A tubular hand grip slides on a fixed steel shaft. This part closes the tube's upper end, keeps the bearing below it in place, and serves as the grip's upper stop. Heights are from the tube's top face.

- Tube: 24 mm bore, 28 mm outside.
- Shaft: 16 mm; it must not be touched.
- Ball bushing in the tube, its top 24.5 mm down.
- Two M4 screws, opposite each other and 14 mm down, pass through the tube's wall. Their tips end 11 mm from the axis and must press on nothing.
- A steel clip on the shaft, 23 mm outside, has its underside 3 mm above the tube when the grip is centred. The grip must rise 1.5 mm, then stop against it.
- Hard pulls reach 300 N, often repeated, and should land quietly. 40 a year.

A quiet stop against a steel clip calls for plastic. I turn it from acetal bar, with bore, outside and groove in one chucking so that they run true.

The body is 24.08 mm across, a light press fit in the tube, and 24 mm long, so it ends 0.5 mm above the ball bushing. A 27 mm rim sits on the tube's end and takes the stop's blow, so the press fit does not have to. The rim is 1.5 mm high, which leaves exactly the 1.5 mm of travel under the clip. About 140 mm² meets the clip, so 300 N presses with some 2 MPa.

The bore is 17 mm and clears the shaft by 0.5 mm all round. A groove 4.4 mm wide, with a 21 mm root, gives the screw tips 0.5 mm of room at any angle, so the bush needs no lining up when it is pressed in.

The model, in CadQuery:

```python
"""Grip bush."""

import cadquery as cq

GRIP_TRAVEL = 1.5
FLOOR_Z = 938
FLANGE_Z = 907
FLANGE_H = 28
TUBE_D = 28
SHAFT_D = 16
BUSH_D = 24
BUSH_L = 24
BUSH_RIM = FLOOR_Z - FLANGE_Z - FLANGE_H - GRIP_TRAVEL
BUSH_GROOVE = (21, -FLANGE_H / 2 - 2.2, -FLANGE_H / 2 + 2.2)


def groove(root, z0, z1):
    return cq.Workplane("XY", origin=(0, 0, z0)).circle(TUBE_D / 2).circle(root / 2).extrude(z1 - z0)


bush = (
    cq.Workplane("XY", origin=(0, 0, -BUSH_L))
    .circle((BUSH_D + 0.08) / 2)
    .extrude(BUSH_L)
    .faces(">Z")
    .workplane()
    .circle((TUBE_D - 1) / 2)
    .extrude(BUSH_RIM)
    .faces(">Z")
    .workplane()
    .hole(SHAFT_D + 1)
)
bush = bush.faces("<Z").edges(cq.selectors.RadiusNthSelector(-1)).chamfer(0.6)
bush = bush.faces("<Z or >Z").edges(cq.selectors.RadiusNthSelector(0)).chamfer(0.4)
bush = bush.cut(groove(*BUSH_GROOVE))

result = bush
```
